Half of a drone's six thrusters turn the other way to balance torque, and need a left-handed propeller. It screws onto a motor bell 25.6 mm across, whose flat end is the datum; a round boss of 8.96 mm stands up from it, with two M2.5 threads 8.3 mm to either side of the axis. The fixed motor housing, 31.2 mm across, ends 5.4 mm below the datum, and a fixed cone begins 21.1 mm above it. The surrounding ring is 64.7 mm in bore at 5.6 mm above the datum, where the blades should work. Thrust is 21 N standing at 4,800 rpm, with 0.09 N m available steadily and 0.15 N m at peak, and the drone cruises at 1.3 m/s. It runs both ways through sand and weed in salt water. The yearly need is 3,000.

Twisted blades on a thin hub can't be drawn from a simple die, and milling 3,000 a year from solid would be slow. Investment casting in A356 gives the shape directly; the bore is then reamed to 9 mm for the boss, and the piece is coated with the bore plugged, since a coat there would use up the boss's 0.04 mm of play. The bare bore is greased when the propeller goes on, to keep salt water off it.

Three skewed blades reach 62 mm, which leaves 1.3 mm to the ring. Their pitch is 47 mm, or 3.8 m/s without slip at 4,800 rpm, well above cruising speed. Measured square to their faces, they thin from about 2.6 mm at the root to 1.5 mm at the tip, with edges of 1.1 to 1.2 mm that still fill in casting. Thrust alone bends them little: 7 N a blade makes only a few MPa at the root. The thickness is there for stones.

The hub is a 31 mm sleeve that covers the bell's outer end with 0.5 mm of room and continues the housing's line. It stops 0.8 mm from the housing and 1 mm from the cone. A 3 mm web inside takes the two screws.

The model, in build123d:

```python
"""Left propeller. The datum, the bell's flat end, is at z = 14.4, and the boss stands up from it along +z."""

import math
from build123d import *

POST_D = 9
ROTOR_Z = (-4, 10.9, 14.4, 19)
HUB_R, HUB_BORE, HUB_Z, HUB_WEB, PROP_SCREW = 15.5, 13.3, (9.8, 34.5), 3, 8.3
PROP_R, PITCH, BLADE_Z, BLADES = 31, 47, 20, 3  # the pitch suits the motor
BLADE = [(11, -3, 10.5, 3.2), (16, -4, 10.4, 2.9), (21, -5.2, 8.8, 2.4), (26.5, -5.8, 6.1, 1.9), (32, -5.3, 2.8, 1.5)]  # radius, the two edges, thickness along the axis
CUT, KEEP = Mode.SUBTRACT, Mode.INTERSECT
FROM_BASE = (Align.CENTER, Align.CENTER, Align.MIN)


def outline(*runs, on=Plane.XZ):
    """A closed sketch through points. A list of three points is an arc, a longer one a smooth curve."""
    runs = [[on.from_local_coords(p) for p in (r if isinstance(r, list) else [r])] for r in runs]
    edges = []
    for run, after in zip(runs, runs[1:] + runs[:1]):
        if len(run) > 2:
            edges.append(Edge.make_three_point_arc(*run) if len(run) == 3 else Edge.make_spline(run))
        if (after[0] - run[-1]).length > 1e-6:
            edges.append(Edge.make_line(run[-1], after[0]))
    return Face(Wire(edges))


def turned(*runs, at=Plane.XY):
    return at.location * Solid.revolve(outline(*runs), 360, Axis.Z)


def tapered(sketches, ruled=True):
    return Solid.make_loft([s.outer_wire() for s in sketches], ruled)


def pin(d, z0, z1, at=Plane.XY):
    return turned((0, z0), (d / 2, z0), (d / 2, z1), (0, z1), at=at)


def blade_line(row, hand, y):
    """Height of a blade's middle surface, a helix of the propeller's pitch."""
    return BLADE_Z + hand * y * PITCH / (2 * math.pi * max(row[0], HUB_R))


def propeller_casting(hand, stock=0.0):
    sections = []
    for row in BLADE:
        r, y0, y1, thick = row
        side = lambda way: [(y, blade_line(row, hand, y) + way * t / 2) for y, t in ((y0, 1.2), ((y0 + y1) / 2, thick), (y1, 1.2))][::way]
        sections.append(outline(side(1), side(-1), on=Plane.YZ.offset(r)))
    web = ROTOR_Z[2]
    with BuildPart() as propeller:
        with PolarLocations(0, BLADES):
            add(tapered(sections, False))
        add(pin(2 * PROP_R, 0, 40), mode=KEEP)
        add(pin(2 * HUB_R, *HUB_Z))
        add([pin(2 * HUB_BORE, 0, web), pin(2 * HUB_BORE, web + HUB_WEB, 40), pin(POST_D - 2 * stock, 0, 40)], mode=CUT)
    return propeller.part


hand = -1

with BuildPart() as propeller:
    add(propeller_casting(hand))
    with PolarLocations(PROP_SCREW, 2):
        Cylinder(1.35, 30, align=FROM_BASE, mode=CUT)

result = propeller.part
```
